- Covers the live terminals of a motor, IP55; removed only with a tool.
- Datum: centre of the lid's joint plane, z outwards. Once fitted, this plane tilts 20° down towards +y.
- Box: walls 120 x 127.7 outside and 3 thick, hollowed at the corners round M4 threads on 116 x 123.4.
- Pegs at these threads rise 1.5 above the joint plane. They are 7.7 across at the plane and 6.4 at the tip, and their tips are to stop the lid.
- A foam seal 2 thick lies under the rim, squeezed to 1.3.
- Terminal studs reach z 11 near y 8. They carry up to 690 V.
- The whole motor must stay under 325 high; this joint's centre is at 262.
- 30,000 a year.

On a joint that tilts by 20°, a flat lid would leave little air over the studs on the low side. So the lid is crowned: it is shallow on the high side and deepens towards the low one. Over the tallest studs about 12 mm of air remains, and the fitted roof lies nearly level, which keeps the height down.

It is die-cast in aluminium A380, drawn square to its rim, with 3 mm walls and 2° of draft on the sides. Only under the raised crescent along the +x side is the roof thicker, at nearly 5 mm. Nothing needs machining. The four screw holes are cored, 4.7 mm at their narrowest.

Each hole starts in a tapered socket, 8.1 mm wide and 1.5 mm deep. The peg's tip meets its floor and sets the foam's height, while 0.2 mm of play at the sides lets the lid drop on. The ears are 4.5 mm thick, so 3 mm is left under each screw head. The walls are scooped out round the screws.

The model, in CadQuery:

```python
"""Lid."""

import cadquery as cq
from math import cos, radians, tan

CLEAR = {4: 4.5, 5: 5.5, 6: 6.6}
SIDES = (-1, 1)
BOX_W = 120
BOX_WALL = 3
SLANT = 20
EAR_PITCH = 116
EAR_R = 6
LID_EAR = 4.5
RIM_T = 2.5
LID_GAP = 1.3
PEG_R, PEG_H, PEG_TAPER, PEG_PLAY = 4.4, 1.5, 23, 0.2  # the lid's stops run on as pegs that locate it
STRETCH = 1 / cos(radians(SLANT))
EARS = [(i * EAR_PITCH / 2, j * EAR_PITCH / 2 * STRETCH) for i in SIDES for j in SIDES]


def ear_cones(bottom, top, height):
    cone = cq.Solid.makeCone(bottom, top, height)
    return cq.Workplane("XY").pushPoints(EARS).eachpoint(lambda loc: cone.moved(loc), True)


def lid_form(inset, lift=0):
    """The crowned body of the lid, standing on the slanted split."""
    half, drop = BOX_W * STRETCH / 2, inset - lift
    block = (
        cq.Workplane("XY")
        .rect(BOX_W - 2 * inset, 2 * (half - inset))
        .extrude(40, taper=2)
    )
    return (
        cq.Workplane("YZ")
        .moveTo(-half - 1, 5.5 - drop)
        .threePointArc((-20, 18.5 - drop), (24, 30.5 - drop))
        .tangentArcPoint((half + 2 - drop, 3), relative=False)
        .lineTo(half + 2 - drop, 0)
        .lineTo(-half - 1, 0)
        .close()
        .extrude(BOX_W, both=True)
        .intersect(block)
        .edges("not %LINE")
        .fillet(4.5 - inset)
        .cut(ear_cones(EAR_R - 1.2 + inset, EAR_R + 0.2 + inset, 40))
    )


# the raised crescent at the rear of the crown
crescent = lid_form(0.5, lift=2.5).intersect(
    cq.Solid.makeCone(68, 66, 40, pnt=cq.Vector(BOX_W / 2 + 36, -4, 0))
)

rim = (
    cq.Workplane("XY")
    .rect(BOX_W + 1, (BOX_W + 1) * STRETCH)
    .extrude(RIM_T, taper=3)
)

socket = PEG_R + PEG_PLAY - LID_GAP * tan(radians(PEG_TAPER))

result = (
    crescent
    .union(lid_form(0))
    .union(rim)
    .union(ear_cones(EAR_R, EAR_R - LID_EAR * tan(radians(3)), LID_EAR))
    .cut(lid_form(BOX_WALL))
    .cut(ear_cones(CLEAR[4] / 2, CLEAR[4] / 2 + 0.25, LID_EAR))
    .cut(ear_cones(socket, socket - PEG_H * tan(radians(PEG_TAPER)), PEG_H))
)
```
